This part joins a corrugated conduit to an enclosure and carries two sprung catches; 500,000 a year. Datum: conduit axis Z, z = 0 at the tip inside the enclosure.

Enclosure: M20 x 1.5 tapped, or a 20.2 to 20.5 mm hole with 4 mm wall and 5 mm nut; 3 N m by open spanner. Conduit: 13.0 mm crests, 9.6 mm bore, pitch 2.7 mm, grooves 1.3 mm. Both joints IP66, without extra seals.

The catches enter along Y from opposite sides. On each, a band fills z 28.3 to 31.3, radius 7.7 to 9.1. A tooth at x -3 to 2 holds the conduit at z 30.2 and has a 35° tail reaching z 31.7, which passes on 50 N; it lifts 0.9 mm, stepping 0.3 mm forward. A prong 2.2 mm wide runs down at x 7 to y 0.5, with a barb below y 1.7. A 2 mm screwdriver must reach its nose from the conduit's end.

-40 to +105 °C, self-extinguishing.

Two seals, two side-loaded catches and a thread in one piece at this volume mean injection moulding, in flame-retardant PA6. An unscrewing sleeve forms the thread and the flange's face, the rest of the outside opens along Y, and the bore is left to two cores that meet in a 10 mm throat.

The conduit's first crest seals in a cone, 12.7 mm at the stop and 13.25 mm after 9 mm. The flange, 26 mm across, is dished 0.3 mm so that its rim springs against the wall. Flats of 16 mm leave 1.4 mm over the socket.

The collar is 19 mm across, with two rounded corners to house the prongs. Each seat is 3.2 mm wide, which gives the band 0.1 mm of float each way. A keyway behind each window takes the tail, and its edge carries the 50 N into a ring 2.6 mm thick. The sill in front leaves 0.3 mm, and the neck is recessed there, so the tooth can step forward. Slots in the end face let the blade under the prongs' noses.

The part in CadQuery (millimetres):

```python
"""Body."""

from math import acos, cos, degrees, radians, sin, tan
import cadquery as cq

CONDUIT_D = 13  # crests of corrugated conduit NW10
LENGTH = 34
DRAFT = 0.5
PLAY, FLOAT = 0.2, 0.1  # of a retainer in its seat: across the axis, and each way along it
THREAD_D = 20
THREAD_L = 11
TIP_CHAMFER, THREAD_ROOT_R = 1, 0.2
FLANGE_D, FLANGE_T = 26, 2
LIP_W, LIP_H = 0.3, 0.3  # the flange's face is dished, so its rim is a sealing lip that springs against the wall
BARREL_Z = THREAD_L + FLANGE_T
BARREL_D, FLATS_AF, FLATS_END = 17.2, 16, 22.7
FLATS_TURN = 22  # from X, so that the parting line runs on the round between two flats
FLAT_HALF = degrees(acos(FLATS_AF / BARREL_D))
COLLAR_D, COLLAR_Z = 19, 28.2
CORNER_R, CORNER_SPAN, CORNER_AT = 3.2, 65, FLATS_TURN + 17.5
FLOOR_D = 15.4  # floor of the neck's recesses and of the retainers' seats
SEAT_W, SEAT_START, SEAT_END = 3.2, 2.5, -3.4  # its start lies square to a flat, its end along Y
SPIGOT_BORE, MOUTH_CHAMFER = 15, 0.5
STOP_Z, STOP_R = 14.5, 0.4  # rounded shoulder that stops the conduit with its sixth groove under the teeth
CABLE_BORE, FUNNEL_Z, THROAT_Z, FUNNEL_R = 10, 11, 13.5, 1  # leads the cables through it
SEAL_D = CONDUIT_D - 0.3  # small end of the sealing cone, in which the first crest wedges
GUIDE_D, GUIDE_Z = CONDUIT_D + 0.25, 23.5  # its large end, where the guide bore starts
LEAF_BACK = SEAT_W - FLOAT
TOOTH_W, TOOTH_END, TOOTH_Z = 5, 2, 2  # width, its side toward the prong, holding face
TOOTH_BITE, TOOTH_SHIFT = 0.7, 0.4  # off centre, so 0.6 deep in the groove where it lifts least and 0.9 where most
TOOTH_LAND, RAMP_H, RAMP_ANGLE = 0.1, 1.15, 40  # thin enough for the grooves of the fine profile
TAIL_RAKE, SILL_RAKE = 35, 15  # cones behind and before it: a pull on the conduit wedges it inward, a push lets it lift
HEEL_X = 8.1
HEEL_Y = 6.4
TAPER_Y = 5.2
PRONG_Z = 0.9
KEYWAY_W, SILL_GAP = 6.2, 0.3  # room for a tooth's tail, and in front of the tooth, so that the tail can get out
CATCH_X, CATCH_Y, POCKET_FLARE = 7, 1.7, 0.6  # the edge on which the barb catches; room above it for the prong to bend
SLOT_X, SLOT_Y = 8.2, -1.8  # room under the prong's nose for a 2 x 0.4 screwdriver's blade
POCKET_Z = PRONG_Z - PLAY
SLOPE, LEAN = tan(radians(DRAFT)), tan(radians(TAIL_RAKE))
EDGE_R = CONDUIT_D / 2 - TOOTH_BITE
TAIL_R, TAIL_Z = EDGE_R + RAMP_H, TOOTH_Z + TOOTH_LAND + RAMP_H / tan(radians(RAMP_ANGLE))  # where the ramp ends
KEYWAY_R = TAIL_R + (TAIL_Z - LEAF_BACK) / LEAN  # the edge under which the tail wedges
FAR = 15  # reach of a cut that runs out of the piece


def polar(r, angle):
    return r * cos(radians(angle)), r * sin(radians(angle))


def twice(tool):
    """The tool and its copy half a turn on, one for each retainer."""
    return tool.union(tool.rotate((0, 0, 0), (0, 0, 1), 180))


def outline(d, z=0):
    """The collar's section, or one parallel to it, d across its round part."""
    half = CORNER_SPAN / 2
    reach = (COLLAR_D / 2 - CORNER_R) / cos(radians(half))
    corner_r = CORNER_R - (COLLAR_D - d) / 2
    section = cq.Workplane("XY", origin=(0, 0, z)).moveTo(*polar(d / 2, CORNER_AT - half))
    for at in (CORNER_AT, CORNER_AT + 180):
        x, y = polar(reach, at)
        corner = [(x + dx, y + dy) for dx, dy in (polar(corner_r, at + turn) for turn in (-half, 0, half))]
        section = (
            section.lineTo(*corner[0])
            .threePointArc(corner[1], corner[2])
            .lineTo(*polar(d / 2, at + half))
            .threePointArc(polar(d / 2, at + 90), polar(d / 2, at + 180 - half))
        )
    return section.close()


def seat(play=0):
    """The stretch of the collar that one retainer takes."""
    end = (
        cq.Workplane("XY", origin=(SEAT_END + play, 0, 0))
        .transformed(rotate=(0, 0, DRAFT))
        .box(FAR, FAR, SEAT_W, centered=False)
    )
    start = (
        cq.Workplane("XY", origin=(*polar(SEAT_START + play, FLATS_TURN + 90), 0))
        .transformed(rotate=(0, 0, FLATS_TURN))
        .box(2 * FAR, FAR, SEAT_W, centered=(True, False, False))
    )
    return end.intersect(start).cut(outline(FLOOR_D).extrude(SEAT_W))


def on_front(r, play=0):
    """The point at r on the cone in front of the tooth, which runs through the tooth's edge."""
    return r, TOOTH_Z - play - (r - EDGE_R) * tan(radians(SILL_RAKE))


def window():
    """The drafted opening for a tooth, with a conical sill"""
    ring = (
        cq.Workplane("XZ", origin=(TOOTH_SHIFT, 0, 0))
        .polyline([on_front(EDGE_R, SILL_GAP), on_front(BARREL_D / 2, SILL_GAP), (BARREL_D / 2, SEAT_W), (EDGE_R, SEAT_W)])
        .close()
        .revolve(360, (0, 0, 0), (0, 1, 0))
    )
    left, right = SEAT_END, TOOTH_END + PLAY + FLOAT
    dx, dy = polar(FAR, 90 - DRAFT)
    sector = (
        cq.Workplane("XY")
        .polyline([(left, 0), (right, 0), (right + dx, dy), (left - dx, dy)])
        .close()
        .extrude(SEAT_W)
    )
    return ring.intersect(sector)


def pocket():
    """The drafted opening for a prong"""
    width, height = HEEL_X - CATCH_X + POCKET_FLARE, SEAT_W - POCKET_Z
    depth = TAPER_Y - CATCH_Y
    mouth = cq.Workplane("XZ", origin=(HEEL_X - width / 2, TAPER_Y, POCKET_Z + height / 2))
    opening = (
        mouth.rect(width, height)
        .workplane(offset=depth)
        .rect(width - 2 * depth * SLOPE, height - 2 * depth * SLOPE)
        .loft()
    )
    heel = (
        cq.Workplane("XZ", origin=(HEEL_X - width / 2, TAPER_Y, POCKET_Z + height / 2))
        .rect(width, height)
        .extrude(TAPER_Y - HEEL_Y)
    )
    flare = (
        cq.Workplane("XY")
        .polyline([(CATCH_X, CATCH_Y), (FAR, CATCH_Y), (FAR, HEEL_Y), (CATCH_X - POCKET_FLARE, HEEL_Y)])
        .close()
        .extrude(FAR)
    )
    return opening.union(heel).intersect(flare)


def drafted_slot(x, y, width, length, z):
    """A slot with its low corner at x, y, which widens from z to the end face."""
    rise = LENGTH - z
    return (
        cq.Workplane("XY", origin=(x + width / 2, y + length / 2, z))
        .rect(width, length)
        .workplane(offset=rise)
        .rect(width + 2 * rise * SLOPE, length + 2 * rise * SLOPE)
        .loft()
    )


def passage():
    """The room inside the body, from the spigot's mouth to the socket's."""
    entry_r = GUIDE_D / 2 + (LENGTH - GUIDE_Z) * SLOPE
    profile = (
        cq.Sketch()
        .polygon([
            (0, 0), (SPIGOT_BORE / 2 + MOUTH_CHAMFER, 0), (SPIGOT_BORE / 2, MOUTH_CHAMFER),
            (SPIGOT_BORE / 2 - FUNNEL_Z * SLOPE, FUNNEL_Z), (CABLE_BORE / 2, THROAT_Z), (CABLE_BORE / 2, STOP_Z),
            (SEAL_D / 2, STOP_Z), (GUIDE_D / 2, GUIDE_Z),
            (entry_r, LENGTH - MOUTH_CHAMFER), (entry_r + MOUTH_CHAMFER, LENGTH), (0, LENGTH), (0, 0),
        ])
        .vertices(cq.selectors.BoxSelector((0, FUNNEL_Z - 0.1, -1), (FAR, THROAT_Z + 0.1, 1)))
        .fillet(FUNNEL_R)
        .reset()
        .vertices(cq.selectors.BoxSelector((0, STOP_Z - 0.1, -1), (FAR, STOP_Z + 0.1, 1)))
        .fillet(STOP_R)
        .reset()
    )
    room = cq.Workplane("XZ").placeSketch(profile).revolve(360, (0, 0, 0), (0, 1, 0))
    # Two keyways behind the windows, for the teeth's tails
    keyway_z = COLLAR_Z + SEAT_W
    rise = LENGTH - keyway_z
    cone = cq.Solid.makeCone(KEYWAY_R, KEYWAY_R + rise * SLOPE, rise, cq.Vector(TOOTH_SHIFT, 0, keyway_z))
    keyway = drafted_slot(
        TOOTH_END - TOOTH_W / 2 - KEYWAY_W / 2, CABLE_BORE / 2, KEYWAY_W, FAR, keyway_z
    ).intersect(cq.Workplane(obj=cone))
    room = room.union(twice(keyway))
    # Two release slots in the end face: a blade goes in beside the conduit and levers the prong out by its nose
    slot = drafted_slot(CABLE_BORE / 2, SLOT_Y, SLOT_X - CABLE_BORE / 2, CATCH_Y - SLOT_Y, COLLAR_Z + POCKET_Z)
    return room.union(twice(slot))


# Spigot and dished flange
root = (THREAD_D / 2, THREAD_L + LIP_H)
profile = (
    cq.Sketch()
    .polygon([
        (0, 0), (THREAD_D / 2 - TIP_CHAMFER, 0), (THREAD_D / 2, TIP_CHAMFER), root, (FLANGE_D / 2 - LIP_W, THREAD_L),
        (FLANGE_D / 2, THREAD_L), (FLANGE_D / 2, BARREL_Z), (0, BARREL_Z), (0, 0),
    ])
    .vertices(cq.selectors.NearestToPointSelector((*root, 0)))
    .fillet(THREAD_ROOT_R)
    .reset()
)
body = cq.Workplane("XZ").placeSketch(profile).revolve(360, (0, 0, 0), (0, 1, 0))

# Spanner flats
flats = (
    cq.Workplane("XY", origin=(0, 0, BARREL_Z))
    .polyline([polar(FLATS_AF / 2 / cos(radians(30)), FLATS_TURN + 30 + 60 * i) for i in range(6)])
    .close()
    .extrude(FLATS_END - BARREL_Z)
)
barrel = cq.Workplane("XY", origin=(0, 0, BARREL_Z)).circle(BARREL_D / 2).extrude(FLATS_END - BARREL_Z)
body = body.union(barrel.intersect(flats))

# Neck, with a recess in front of each retainer, whose walls run on from the edges of the flats
walls = (polar(BARREL_D / 2, 60 + FLAT_HALF)[0], polar(BARREL_D / 2, FLAT_HALF)[1])
recess = (
    cq.Workplane("XY", origin=(*walls, FLATS_END))
    .box(FAR, FAR, COLLAR_Z - FLATS_END, centered=False)
    .rotate((0, 0, 0), (0, 0, 1), FLATS_TURN)
)
neck = (
    outline(BARREL_D, FLATS_END)
    .extrude(COLLAR_Z - FLATS_END)
    .cut(twice(recess))
    .union(outline(FLOOR_D, FLATS_END).extrude(COLLAR_Z - FLATS_END))
)
body = body.union(neck)

# Collar, with a seat, a window and a pocket for each retainer
body = body.union(outline(COLLAR_D, COLLAR_Z).extrude(LENGTH - COLLAR_Z))
for opening in (seat(), window(), pocket()):
    body = body.cut(twice(opening.translate((0, 0, COLLAR_Z))))
body = body.cut(passage())

result = body
```
